In a 63 A switch this piece joins two fixed contacts and lifts off both at once.
- Contact centres are 15 mm apart, symmetrical about the middle. Each carries a silver tip with a 5 mm head, whose 2.1 mm shank is staked through the piece.
- A coil spring, 7 mm outside and 5 mm inside, presses on the middle of the other face with 46 N and must stay centred.
- It slides in a plastic window 10.4 mm wide. At mid-length two keys, 1.7 mm wide, reach in from the sides to leave 8.8 mm between them; they locate it lengthwise.
- Continuous current 63 A, with little heat.
- 100,000 a year.

I stamp it from 2 mm copper ETP and silver it. It is a flat bar, 10 mm wide and 21.2 mm long, so the copper reaches 0.6 mm past each tip's head.

The keys need notches 2 mm wide and 0.8 deep in both edges. The section there is 8.4 × 2 = 16.8 mm², or 3.75 A/mm², which I accept over so short a length.

A peg 4.4 mm across and 0.8 high, half-sheared in the same die, centres the spring without another part. With 23 N at each tip, 7.5 mm out, the middle sees 172 Nmm. Counting only the 4 mm of width beside the peg, that is about 65 MPa, low for copper strip.

CAD program (build123d, mm):

```python
"""Bridge. Flat; the spring's side is up."""

from build123d import *

STRAP_T = 2
STRAP_W = 10
TIP_SPAN = 7.5
TIP_EDGE = 3.1
TIP_HOLE = 2.1
NOTCH_W, NOTCH_DEEP, PEG_D, PEG_H = 2, 0.8, 4.4, 0.8
CORNER_R = 0.6
CUT = Mode.SUBTRACT


def discs(places, d, mode=Mode.ADD):
    with Locations(*places):
        Circle(d / 2, mode=mode)


with BuildPart() as bridge:
    with BuildSketch():
        RectangleRounded(STRAP_W, 2 * (TIP_SPAN + TIP_EDGE), CORNER_R)
        with GridLocations(STRAP_W, 0, 2, 1):
            Rectangle(2 * NOTCH_DEEP, NOTCH_W, mode=CUT)
        discs([(0, TIP_SPAN), (0, -TIP_SPAN)], TIP_HOLE, CUT)
    extrude(amount=STRAP_T)
    for z, mode in ((STRAP_T, Mode.ADD), (0, CUT)):  # half-sheared peg for the spring
        with Locations((0, 0, z + PEG_H / 2)):
            Cylinder(PEG_D / 2, PEG_H, mode=mode)

result = bridge.part
```
